- Seals a cast cover to the side of a robot's wrist; belts run behind it.
- Datum: the wrist's bending axis; x forward, z up.
- Both joint faces end at x = −313 and 70 and at z = ±66, with 40 mm corners behind and a round front.
- The cover touches only with a rim about 6 mm wide and a boss round each screw.
- The wrist has a pocket from x = −304 to 48 and z = ±46, its corners rounded by 44 mm. Two round recesses of 22 mm at (−264, ±44) widen it to z = ±55. A bay near x = −192 rises to about z = 55, round an adjustable idler that can reach z = 51.5.
- M6 screws at (59, 0), (36, ±43), (−20, ±55), (−92, ±55), (−164, ±55), (−236, ±55) and (−299, ±33).
- Clamped gap: 0.8 mm.
- Coolant and traces of oil; IP65; renewed when belts are changed. 600 a year.

The obvious shape follows the cover's rim, but that is a strip 6 mm wide and about a metre round. It would stretch and curl in a technician's hands. I let the window follow the wrist's pocket instead. The gasket is then 19.5 mm wide along most of its long sides, lies flat on the wrist's face and keeps its shape. It bridges the pocket's two round recesses, and still has 10.5 mm of the wrist's face under it there.

The window stops 2 mm short of the pocket at the rear and has 45 mm corners, which leaves 4.5 mm of rubber beside the rearmost screws. At the bay it keeps clear of the idler by about 4 mm, even at the idler's highest setting.

NBR stands coolant and oil. It is 1 mm thick and clamped to 0.8 mm, a squeeze of a fifth. The outer edge is cut 0.5 mm inside the faces. Rubber keeps its volume, so the 5.5 mm under the rim spreads by about 0.7 mm each way, and a harmless bead of about 0.2 mm shows outside, a little more at the screws.

Thirteen 6.6 mm holes hang it on the screws during assembly. A steel-rule die cuts outline, window and holes in one stroke, and costs little for 600 a year.

CAD program (build123d, mm):

```python
"""Cheek gasket, drawn flat: x is the brief's x, y is the brief's z (up), and z runs from the wrist's face toward the cover."""

import math
from typing import NamedTuple
from build123d import *

GASKET = 1
CLEAR = {3: 3.4, 4: 4.5, 5: 5.5, 6: 6.6, 8: 9, 10: 11, 12: 13.5, 20: 22}
CROSS_X = -264
CHEEK_X = (-313, 70)
CHEEK_HALF = 66
CHEEK_CORNER = 40
COVER_SCREWS = ((59, 0), *((x, side * z) for x, z in ((36, 43), (-20, 55), (-92, 55), (-164, 55), (-236, 55), (-299, 33)) for side in (1, -1)))
IDLER_X = -192
IDLER_D = 62
X = (1, 0, 0)
Y = (0, 1, 0)
Z = (0, 0, 1)


def facing(way, at=(0, 0, 0)):
    """The plane through a point that faces that way."""
    return Plane(at, x_dir=Y if abs(way[0]) > 0.99 else X if abs(way[0]) < 1e-9 else Vector(way).cross(Vector(Z if abs(way[2]) < 1e-9 else Y)), z_dir=way)


def outline(points, plane=Plane.XY):
    """A sketch through corners (u, v) or (u, v, radius)."""
    turn = sum(a[0] * b[1] - a[1] * b[0] for a, b in zip(points, [*points[1:], points[0]]))
    with BuildSketch(plane) as sketch:
        Polygon(*[p[:2] for p in (points if turn > 0 else points[::-1])], align=None)
        for p in points:
            if len(p) > 2:
                fillet(sketch.vertices().sort_by_distance((p[0], p[1], 0))[0], p[2])
    return sketch.sketch


def spin(profile, way=Z, at=(0, 0, 0), mode=Mode.ADD):
    """Revolves corners (radius, height) about an axis."""
    plane = facing(way, at)
    seam = plane.x_dir.rotate(Axis((0, 0, 0), way), 37)
    return revolve(outline(profile, Plane(at, x_dir=seam, z_dir=seam.cross(plane.z_dir))), Axis(at, way), mode=mode)


def rod(d, start, end, way=Z, at=(0, 0, 0), mode=Mode.ADD, bore=0):
    return spin([(bore / 2, start), (d / 2, start), (d / 2, end), (bore / 2, end)], way, at, mode)


def prism(points, start, end, way=Z, mode=Mode.ADD, taper=0):
    """Extrudes corners from start to end along X (corners y, z), Y (corners x, z) or Z (corners x, y)."""
    plane = {X: Plane.YZ.offset(start), Y: Plane.XZ.offset(-start), Z: Plane.XY.offset(start)}[way]
    return extrude(outline(points, plane), abs(end - start), dir=Vector(way) * math.copysign(1, end - start), taper=taper, mode=mode)


def cheek_outline(inset=0):
    rear, front = CHEEK_X
    return [(rear + inset, -CHEEK_HALF + inset, CHEEK_CORNER - inset), (front - inset, -CHEEK_HALF + inset, CHEEK_HALF - inset - 2), (front - inset, CHEEK_HALF - inset, CHEEK_HALF - inset - 2), (rear + inset, CHEEK_HALF - inset, CHEEK_CORNER - inset)]


def tray_outline(rear, radius):
    """The belts' tray, with a bay for their idlers."""
    return [(rear, -46, radius), (48, -46, radius), (48, 46, radius), (IDLER_X + 25, 46), (IDLER_X, 65, IDLER_D / 2 + 6), (IDLER_X - 25, 46), (rear, 46, radius)]


class Flat(NamedTuple):
    """Corners, or a diameter; holes as (x, y, d)."""
    shape: object
    thickness: float
    holes: list = []
    window: list = []


CHEEK_GASKET = Flat(cheek_outline(0.5), GASKET, [(x, z, CLEAR[6]) for x, z in COVER_SCREWS], tray_outline(CROSS_X - 38, 45))
plate = CHEEK_GASKET

with BuildPart() as piece:
    prism(plate.shape, 0, plate.thickness) if isinstance(plate.shape, list) else rod(plate.shape, 0, plate.thickness)
    for x, y, d in plate.holes:
        rod(d, -1, plate.thickness + 1, Z, (x, y, 0), Mode.SUBTRACT)
    if plate.window:
        prism(plate.window, -1, plate.thickness + 1, Z, Mode.SUBTRACT)

result = piece.part
```
